Behind a handheld meter's circuit board, this half of the case houses a replaceable 34×47×6 cell with a 4.5 long circuit at its lower end, on 0.5 tape; sizes are in mm, z from the seam to the back, x from the centre, y from the foot of the TPE bumper moulded round this half, which is 1.3 thick at the sides and reaches 2.6 below the shell. The board's rear face is at z -3.5, with parts 3.6 tall, a USB-C socket at (0, 3.7), loose upper corners at (±23, 85) and the cell's socket at (0, 24); the front half takes screws at (±20, 11) and (±23.2, 92.6), and both halves grip a 35×21×2 port plate, its outer face at y 96.7, against 40 N. A 38.5×66×1.5 cover lies flush at z 14 from y 17.75, with hooks and barbs at x ±10 and a screw at (0, 14.3) through a 7×8 ear, which spans y 10.8 to 18.8 with its underside at z 11.1, beside a 32×7×0.2 label at y 89.4; 50,000 a year must survive 1 m falls at -10 to +50 °C.

Changing the cell must not open the case, so the cell gets its own bay, 36 x 66.5 mm, moulded into the back. Shell and bay are one ABS injection moulding.

The bay's floor is 1.5 mm thick, with its underside at z 3.4. That leaves 6.9 mm to the board, enough for parts 3.6 mm tall. On its tape the cell reaches z 11.4, so 1.1 mm is left under the cover for swelling. A 28 x 10 mm hatch in the floor lets the plug through, and its edge also catches the cover's barbs. Two windows in the far wall take the hooks.

The case screws sit in wells that end 1.6 mm from the seam, so short screws reach the front half. Two posts stop 0.1 mm from the board's loose corners and keep them from lifting in a fall. A lip 0.9 mm thick and 1.5 mm high lines up the seam, except at the ports and the USB socket.

The model, in FreeCAD:

```python
"""Rear shell."""

from math import degrees, radians, sin, tan
import FreeCAD as App
import Part
from FreeCAD import Vector

DRAFT, RIB_DRAFT, SHUT_DRAFT = 1, 0.5, 3
BOTTOM, TOP = 1.3, 100
BODY = [(24, BOTTOM, 5), (29.5, 11.3, 8), (31.4, TOP, 5), (0, TOP + 0.6, 600)]
FACE = [(7.4, 8.3, 1), (8.6, 7, 1), (23.2, 7, 2), (25.8, 12.4, 3), (26.5, 40.4, 3), (23.2, 44.6, 4), (23.2, 48.4, 4),
        (26.9, 52.8, 4), (27.8, 90.8, 3), (25.2, 97, 2), (13.1, 97, 1), (10.9, 94.6, 1)]
HORN_CORE = [(20.4, 95, 0), (29.4, 95, 0), (29.8, 99.5, 3), (25.3, 110.5, 1.5)]
HORN_POCKET = [(23, 98.6, 0.8), (28, 98.6, 0.8), (25.4, 105.6, 0.8)]
FACE_Z = 14
CORE_Z = 12.7
CEILING = 11.5
BAND_R = 3
ROOM_R = 0.8
ROOT_R = 0.5
ROOT_Z = CEILING + 0.2  # ribs and bosses start inside the wall
SKIN, WALL, RIB = 1.3, 2, 1.1
LIP, LIP_H, LIP_END, PLAY = 0.9, 1.5, 89, 0.1
BOARD_Z = 5.1
BOARD_T = 1.6
BOARD_BACK = BOARD_Z - BOARD_T
CASE_SCREWS = [(s * x, y) for x, y in ((20, 11), (23.2, 92.6)) for s in (1, -1)]
PILOT_D = 1.65
CLEAR_D = 2.2
BOSS_D = 4.4
WELL_D = 4.4
WELL_FLOOR = 1.6
POSTS, POST_D = [(-23, 85), (23, 85)], 2.8
USB_Z = BOARD_BACK - 1.65
USB_MOUTH = 3.7
USB_GRIP_W = 13
USB_GRIP_H = 7
PLATE_W, PLATE_H, PLATE_T, PLATE_Y, PLATE_EDGE = 35, 21, 2, 96.7, 2
OPENING_W, OPENING_H = 33, 15
BAY_W, BAY_Y0, BAY_Y1, BAY_FLOOR, BAY_WALL, LEDGE = 36, 17.5, 84, 4.9, 1.5, 1.5
BAY_L, BAY_Y, BAY_UNDER = BAY_Y1 - BAY_Y0, (BAY_Y0 + BAY_Y1) / 2, BAY_FLOOR - BAY_WALL
COVER_T = 1.5
CLIP_X = 10
CLIP_W = 6
COVER_Z = FACE_Z - COVER_T
EAR_W, EAR_L, EAR_Y, EAR_Z, EAR_T = 7, 8, 14.8, 11.1, 1.2
NAIL_T = 1.1
NAIL_GAP = 1.1
NAIL_ROOM_W = 16
NAIL_ROOM_L = 6.2
COVER_SCREW = [(0, EAR_Y - 0.5)]
HATCH_W = 28
HATCH_L = 10
LABEL_W = 32
LABEL_H = 7
LABEL_T = 0.2
LABEL_Y = 89.4


def outline(corners, inset=0, z=0, mirrored=True):
    """The edges of a closed wire through corners (x, y, radius), which are the right half if mirrored."""
    corners = [*corners, *[(-x, y, r) for x, y, r in corners[::-1] if x and mirrored]]
    points = []
    for i, (x, y, r) in enumerate(corners):
        corner = Vector(x, y, z)
        back = (Vector(*corners[i - 1][:2], z) - corner).normalize()
        ahead = (Vector(*corners[(i + 1) % len(corners)][:2], z) - corner).normalize()
        half = back.getAngle(ahead) / 2
        inward = (back + ahead).normalize()
        if inset:  # all corners of an inset outline are convex
            corner = corner + inward * (inset / sin(half))
            r = r - inset if r else 0
        start = corner + back * (r / tan(half))
        middle = corner + inward * (r / sin(half) - r)
        end = corner + ahead * (r / tan(half))
        points.append((start, middle, end))
    edges = []
    for i, (start, middle, end) in enumerate(points):
        if corners[i][2]:
            edges.append(Part.Arc(start, middle, end).toShape())
        edges.append(Part.LineSegment(end, points[(i + 1) % len(points)][0]).toShape())
    return edges


def prism(corners, z0, z1, inset=0, slope=DRAFT, mirrored=True):
    """An outline extruded from z0 to z1, with draft."""
    first = outline(corners, inset, z0, mirrored)
    if not slope:
        return Part.Face(Part.Wire(first)).extrude(Vector(0, 0, z1 - z0))
    last = outline(corners, inset + abs(z1 - z0) * tan(radians(slope)), z1, mirrored)
    faces = [Part.Face(Part.Wire(first)), Part.Face(Part.Wire(last))]
    for a, b in zip(first, last):
        a0, a1 = a.valueAt(a.FirstParameter), a.valueAt(a.LastParameter)
        b0, b1 = b.valueAt(b.FirstParameter), b.valueAt(b.LastParameter)
        if isinstance(a.Curve, Part.Circle):
            angle = degrees(a.LastParameter - a.FirstParameter)
            faces.append(Part.LineSegment(a0, b0).toShape().revolve(a.Curve.Center, a.Curve.Axis, angle))
        else:
            faces.append(Part.Face(Part.makePolygon([a0, a1, b1, b0, a0])))
    shell = Part.makeShell(faces)
    if shell.Volume < 0:  # inside out
        shell.reverse()
    return Part.Solid(shell)


def block(w, h, y, z0, z1, r=0, x=0, slope=DRAFT):
    """A block of w x h at z0 that narrows toward z1."""
    return prism([(w / 2, -h / 2, r), (w / 2, h / 2, r)], z0, z1, slope=slope).translated(Vector(x, y, 0))


def pins(places, d, z0, z1, slope=RIB_DRAFT):
    """Round pins of diameter d at z0 that narrow toward z1."""
    height = abs(z1 - z0)
    return Part.makeCompound([Part.makeCone(d / 2, d / 2 - height * tan(radians(slope)), height,
                                            Vector(x, y, z0), Vector(0, 0, 1 if z1 > z0 else -1))
                              for x, y in places])


def round_end(shape, z, radius):
    """The shape with its edges at height z rounded."""
    edges = [edge for edge in shape.Edges if all(abs(v.Z - z) < 0.001 for v in edge.Vertexes)]
    return shape.makeFillet(radius, edges)


def slab(inset, height, radius):
    """The body's outline, drafted, with a round upper edge."""
    return round_end(prism(BODY, 0, height, inset), height, radius)


def room():
    return slab(SKIN + WALL, CEILING, ROOM_R)


def horn_pockets():
    pocket = prism(HORN_POCKET, 0, CEILING - 1, mirrored=False)
    return pocket.fuse(pocket.mirror(Vector(0, 0, 0), Vector(1, 0, 0)))


def openings(side):
    """Notches in the parting for the ports and the charging plug; side is 1 in front and -1 at the rear."""
    return (block(OPENING_W, 9, TOP, 0, OPENING_H / 2, slope=SHUT_DRAFT)
            .fuse(block(USB_GRIP_W, 8, USB_MOUTH - 4, 0, USB_GRIP_H / 2 + side * USB_Z, slope=SHUT_DRAFT)))


def shell_form():
    """The outside of both shells: a core for the bumper, and the dark face that stands through it."""
    horn = prism(HORN_CORE, 0, CORE_Z - 0.5, mirrored=False)
    return (horn.fuse(horn.mirror(Vector(0, 0, 0), Vector(1, 0, 0)))
            .fuse(slab(SKIN, CORE_Z, BAND_R - 1))
            .fuse(prism(FACE, CEILING, FACE_Z, slope=0)))


def half_shell(side):
    """A hollow half with the groove that takes the port plate."""
    groove_y, x = PLATE_Y - PLATE_T / 2, PLATE_W / 2 + RIB + 0.3
    flare = ROOT_Z * tan(radians(RIB_DRAFT))  # the rib is wider at its root
    rib = [(x + flare, PLATE_Y - PLATE_T - RIB - 0.3 - flare, 2 + flare), (x + flare, PLATE_Y + RIB + 0.3 + flare, 0)]
    return (shell_form()
            .cut(room())
            .cut(horn_pockets())
            .fuse(prism(rib, ROOT_Z, 0, slope=RIB_DRAFT))
            .cut(block(PLATE_W + 0.4, PLATE_T + 0.3, groove_y, 0, PLATE_H / 2 + PLAY, slope=RIB_DRAFT))
            .cut(block(OPENING_W - 0.4, 3.4, groove_y - 1.4, 0, PLATE_H / 2 - PLATE_EDGE, slope=RIB_DRAFT))
            .cut(block(6, PLATE_T + 0.3, groove_y, 0, CEILING - 0.2, slope=RIB_DRAFT))  # room for the plate's gate
            .cut(openings(side)))


def roots(part):
    """The edges where bosses and ribs stand on the inside of a shell."""
    ceiling = max((face for face in part.Faces if abs(face.CenterOfMass.z - CEILING) < 0.01),
                  key=lambda face: len(face.Wires))
    outer = ceiling.OuterWire
    return [edge for wire in ceiling.Wires if not wire.isSame(outer) for edge in wire.Edges]


def bay():
    """The room of the cell and its cover."""
    return (round_end(block(BAY_W, BAY_L, BAY_Y, FACE_Z, BAY_FLOOR, 1, slope=RIB_DRAFT), BAY_FLOOR, ROOT_R)
            .fuse(block(BAY_W + 2 * LEDGE, BAY_L, BAY_Y, FACE_Z, COVER_Z, 1, slope=RIB_DRAFT)))


def bay_windows():
    """A hatch for the cell's plug and the snap arms, and a window for each tab."""
    windows = block(HATCH_W, HATCH_L, BAY_Y0 + 0.1 + HATCH_L / 2, BAY_UNDER, BAY_FLOOR + ROOT_R + PLAY, slope=0)
    for s in (1, -1):
        windows = windows.fuse(block(CLIP_W + 1.6, 4.6, BAY_Y1 + 0.8, BAY_UNDER, CEILING, x=s * CLIP_X, slope=SHUT_DRAFT))
    return windows


def wells():
    return pins(CASE_SCREWS, WELL_D, FACE_Z, WELL_FLOOR)


def ear_seat():
    """Room for a fingernail, and the seat and pilot hole under the cover's ear."""
    # the deeper room forms the front corners
    behind = Part.makeBox(2 * NAIL_ROOM_W, EAR_L, 2 * FACE_Z, Vector(-NAIL_ROOM_W, EAR_Y - 2, 0))
    return (block(NAIL_ROOM_W, EAR_L + 2, EAR_Y, FACE_Z, COVER_Z, 2)
            .common(behind)
            .fuse(block(NAIL_ROOM_W, NAIL_ROOM_L, EAR_Y - (EAR_L + 2 - NAIL_ROOM_L) / 2, FACE_Z, FACE_Z - NAIL_T - NAIL_GAP, 2))
            .fuse(block(EAR_W + 0.8, EAR_L + 0.8, EAR_Y, COVER_Z, EAR_Z, 2.4))
            .fuse(pins(COVER_SCREW, PILOT_D + 0.05, EAR_Z, BAY_UNDER)))


def make_rear_shell():
    lip = (prism(BODY, -LIP_H, 0, SKIN + WALL - LIP, 0)
           .cut(prism(BODY, -LIP_H, 0, SKIN + WALL, 0))
           .cut(block(USB_GRIP_W + 3, 8, USB_MOUTH, -LIP_H, 0))
           .common(block(100, LIP_END, LIP_END / 2, -LIP_H, 0, slope=0)))
    part = (half_shell(-1)
            .fuse(lip)
            .fuse(block(BAY_W + 2 * BAY_WALL, BAY_L + 2 * BAY_WALL, BAY_Y, ROOT_Z, BAY_UNDER, 1 + BAY_WALL, slope=RIB_DRAFT))
            .fuse(pins(CASE_SCREWS, WELL_D + 2 * RIB, ROOT_Z, 0))
            .fuse(pins(POSTS, POST_D, ROOT_Z, PLAY - BOARD_BACK)))
    for x, y in CASE_SCREWS[2:]:  # webs to the wall
        part = part.fuse(block(3, 1.6, y + WELL_D / 2 + 1.4, ROOT_Z, 0, x=x, slope=RIB_DRAFT))
    # under the ear
    part = (part
            .fuse(block(NAIL_ROOM_W + 2.6, EAR_L + 4.6, EAR_Y, ROOT_Z, EAR_Z - EAR_T, 3))
            .fuse(block(BOSS_D, EAR_L, EAR_Y + 1.3, ROOT_Z, BAY_UNDER, 1.5, slope=RIB_DRAFT))
            .removeSplitter())
    return (part.makeFillet(ROOT_R, roots(part))
            .cut(bay())
            .cut(bay_windows())
            .cut(ear_seat())
            .cut(wells())
            .cut(pins(CASE_SCREWS, CLEAR_D + 0.2, WELL_FLOOR, 0))
            .cut(block(LABEL_W + 0.6, LABEL_H + 0.6, LABEL_Y, FACE_Z, FACE_Z - LABEL_T - PLAY, 1.3))
            .removeSplitter())


result = make_rear_shell()
Part.show(result)
```
